Middle layer of a hobby servo's case, clamped between two mouldings. It also has to carry off the motor's heat. x and y run from the case's centre, z up from the servo's underside.
- Outside 40.5 x 20.2 mm, from z 6 to z 21.
- Motor can, 17.0 mm diameter, axis at x 9.3, y 0, running through the full height; 1.6 W of heat without a time limit.
- Four 2 mm case screws run through at (±17.9, ±7.8).
- Lugs of both neighbours enter 1 mm at each end and need a room of 38.1 x 17.8 mm between the outer walls. They are 1.2 mm wide and reach 1 mm in from the walls, at x -14 and -2.5 on both side walls and at y ±4.7 on both end walls; the rest of the walls may be built on, except where the lead sleeve's flange lies.
- Keep x -15 to -1.5 clear for 8.5 mm either side of y = 0: a potentiometer, its wires and a plug live there.
- A rubber lead sleeve crosses the -x wall at the lower edge, squeezed to 5.6 mm wide, its top at z 6.5. Its inner flange lies against the inside of that wall, 3.6 mm either side of y = 0 and up to z 7.7, and reaches 1.1 mm in.
- 100,000 needed each year.

Heat decides the material: aluminium spreads 1.6 W round the whole band, which nylon would not. Everything except the lead's notch can run straight through the height, so the part is a 6063 extrusion, sawn, faced to 15 mm and anodised.

The outer walls are 1.2 mm. A cradle wraps about 250° of the motor and merges with both side walls, so heat has a short way out. It stops at x 14.1, which leaves the end wall free for the lugs. Its bore is milled to 17.1 mm, because the can should have only 0.05 mm of air a side and an extruded bore is not that accurate.

The screw channels are 2.3 mm across and open inward through 1.4 mm slits. Closed holes this small would each need their own thin core in the die.

The last cut is the notch, 5.6 mm wide and 0.5 mm deep, which closes over the rubber sleeve.

CAD program (FreeCAD, mm):

```python
"""Middle shell."""

import FreeCAD as App
import Part
from FreeCAD import Vector

LENGTH, WIDTH, CORNER_R, WALL = 40.5, 20.2, 0.5, 1.2
SHELL_Z = 6.0
DECK_Z = 21.0
ROOM_L, ROOM_W = LENGTH - 2 * WALL, WIDTH - 2 * WALL
EDGE_R = 0.25
SCREW_X, SCREW_Y = 17.9, 7.8
CORNERS = [(i * SCREW_X, j * SCREW_Y) for i in (-1, 1) for j in (-1, 1)]
SCREW_HOLE_D = 2.3
SCREW_BOSS_D = 4.2
STAGE_1 = (0.3, 11, 45, 0.02, 0.045)
STAGE_4 = (0.5, 11, 33, 0.01, 0.01)


def centre_distance(stage):
    return stage[0] * (stage[1] + stage[2]) / 2


OUTPUT_X = -10.1
CENTRE_X = OUTPUT_X + centre_distance(STAGE_4)
MOTOR_X = CENTRE_X + centre_distance(STAGE_1)
CRADLE_D, CRADLE_T, CRADLE_HORN, CHANNEL_SLIT, SECTION_R = 17.1, 1.3, 4.8, 1.4, 0.4
LEAD_Z = 4.9
NOTCH_W, NOTCH_H = 5.6, 3.2


def upright_edges(shape):
    return [e for e in shape.Edges if e.BoundBox.ZLength > 1]


def shell_extrusion(cradle_d=CRADLE_D):
    """The extrusion: thin walls, a cradle round the motor and an open screw channel in each corner."""
    height = DECK_Z - SHELL_Z

    def block(x, length, width):
        return Part.makeBox(length, width, height, Vector(x, -width / 2, SHELL_Z))

    def rod(x, y, d):
        return Part.makeCylinder(d / 2, height, Vector(x, y, SHELL_Z))

    body = block(-LENGTH / 2, LENGTH, WIDTH)
    body = body.makeFillet(CORNER_R, upright_edges(body))
    body = body.cut(block(-ROOM_L / 2, ROOM_L, ROOM_W))

    horn_x = MOTOR_X + CRADLE_HORN
    cradle = rod(MOTOR_X, 0, cradle_d + 2 * CRADLE_T)
    body = body.fuse([cradle, block(MOTOR_X, CRADLE_HORN, WIDTH)]).removeSplitter()
    body = body.cut(block(horn_x, ROOM_L / 2 - horn_x, ROOM_W)).removeSplitter()
    body = body.cut(rod(MOTOR_X, 0, cradle_d)).removeSplitter()

    for x, y in CORNERS:
        inward = (225 if y > 0 else 135) if x > 0 else (315 if y > 0 else 45)
        boss = rod(x, y, SCREW_BOSS_D)
        hole = rod(x, y, SCREW_HOLE_D)
        slit = Part.makeBox(SCREW_BOSS_D / 2 + EDGE_R, CHANNEL_SLIT, height,
                            Vector(x, y - CHANNEL_SLIT / 2, SHELL_Z))
        # The seams of the cylinders turn into the slit
        for s in (boss, hole, slit):
            s.rotate(Vector(x, y, 0), Vector(0, 0, 1), inward)
        body = body.fuse(boss).removeSplitter()
        body = body.cut(hole).cut(slit).removeSplitter()

    # Upright edges of the inner walls only
    corners = [e for e in upright_edges(body)
               if abs(e.CenterOfMass.x) < ROOM_L / 2 + 0.1
               and 1 < abs(e.CenterOfMass.y) < ROOM_W / 2 + 0.1]
    return body.makeFillet(SECTION_R, corners)


shell = shell_extrusion()

# Notch for the top of the grommet's neck
notch = Part.makeBox(4 * WALL, NOTCH_W, NOTCH_H,
                     Vector(-LENGTH / 2 - 2 * WALL, -NOTCH_W / 2, LEAD_Z - NOTCH_H / 2))
result = shell.cut(notch)
Part.show(result)
```
